The main brush of a robot vacuum is pulled out by cleaners to cut hair off it, without tools. Your part is the driver that stays on the spindle and turns the brush at 1,800 rpm, with 0.07 N m, or 0.12 N m in a jam.

Measure from the outer face of the spindle's bearing. The bearing's inner ring is 10.6 mm across. The housing's lip stands out 1.5 mm, with a 13 mm opening. The spindle sticks out 10.9 mm, is 7.9 mm across and has two flats 6.2 mm apart; its end is tapped M3, for a screw under a washer 9 mm across.

The brush has a hexagonal socket, 14.2 mm across flats, open toward the bearing. Its mouth is 3.3 mm from the bearing and its floor 11.8 mm; a recess in the middle of the floor clears the washer and the screw's head. To come out, the brush tilts 6 degrees and slides off lengthwise.

Hair and grit get in; there is no grease. We build 10,000 robots a year.

A straight hexagon would jam as soon as the brush tilts. This one is crowned: 14 mm across flats at its middle, leaning in by 7 degrees toward both ends. It therefore allows the 6 degree tilt, and has 0.2 mm of play in the socket.

The torque is small. The socket bears on the flats near their corners, about 4 mm from each flat's middle, and that is the lever. In a jam, 0.12 N m at 4 mm is 30 N in all, or 5 N at each of six corners. Acetal carries that easily and slides out of the socket dry.

The hexagon is 16 mm over its corners and cannot enter the housing's 13 mm opening. So it starts 2.5 mm from the bearing, 1 mm clear of the lip, and a round neck of 10.4 mm passes through and rests on the inner ring only.

The bore is tight on the spindle's flats, 6.16 mm on 6.2 mm, so that starts and stops find no play. It runs the full 10.9 mm, and the washer seats on the steel end. The mould parts at the crown, where both tapers begin, and needs no slide.

The part in OpenSCAD (millimetres):

```openscad
// Brush dog. Crowned hexagon on the spindle; the brush tilts off it. The bearing's outer face is at z = 5, and z runs out along the spindle.

$fn = 96;

SNUG = 0.04;
AXLE_D = 8;
AXLE_FLAT = 3.1;
AXLE_STEPS = [-13.5, -8.5, -1, 0, 5, 15.9];  // tail, gear seat, collar, journal, hub seat, end
HUB_END = AXLE_STEPS[5];
DOG_HEX = 14;
DOG_CROWN = 11.7;
DOG_DRAFT = 7;
COLLAR_D = 10.4;
COLLAR_H = 2.5;
eps = 0.01;

z0 = AXLE_STEPS[4];
z1 = HUB_END;

// Radius to the corners of a hexagon.
function hex_r(across) = across / sqrt(3);

module d_shape(d, to_flat, flats = 1) {
    x0 = flats == 2 ? -to_flat : -d;
    intersection() {
        circle(d = d);
        translate([x0, -d]) square([to_flat - x0, 2 * d]);
    }
}

// Tight on both flats, so that a reversing torque finds no play.
module hub_bore() {
    d_shape(AXLE_D - 0.1 - SNUG, AXLE_FLAT - SNUG / 2, 2);
}

// Widest at the crown, leaning in by the draft towards both ends.
module crowned_hexagon(low, high) {
    below = DOG_CROWN - low;
    above = high - DOG_CROWN;
    hull() {
        translate([0, 0, low])
            cylinder(h = below, r1 = hex_r(DOG_HEX - 2 * below * tan(DOG_DRAFT)), r2 = hex_r(DOG_HEX), $fn = 6);
        translate([0, 0, DOG_CROWN])
            cylinder(h = above, r1 = hex_r(DOG_HEX), r2 = hex_r(DOG_HEX - 2 * above * tan(DOG_DRAFT)), $fn = 6);
    }
}

difference() {
    union() {
        crowned_hexagon(z0 + COLLAR_H, z1);
        translate([0, 0, z0]) cylinder(h = COLLAR_H + 1, d = COLLAR_D);
    }
    translate([0, 0, z0 - eps])
        linear_extrude(height = z1 - z0 + 2 * eps) hub_bore();
}
```
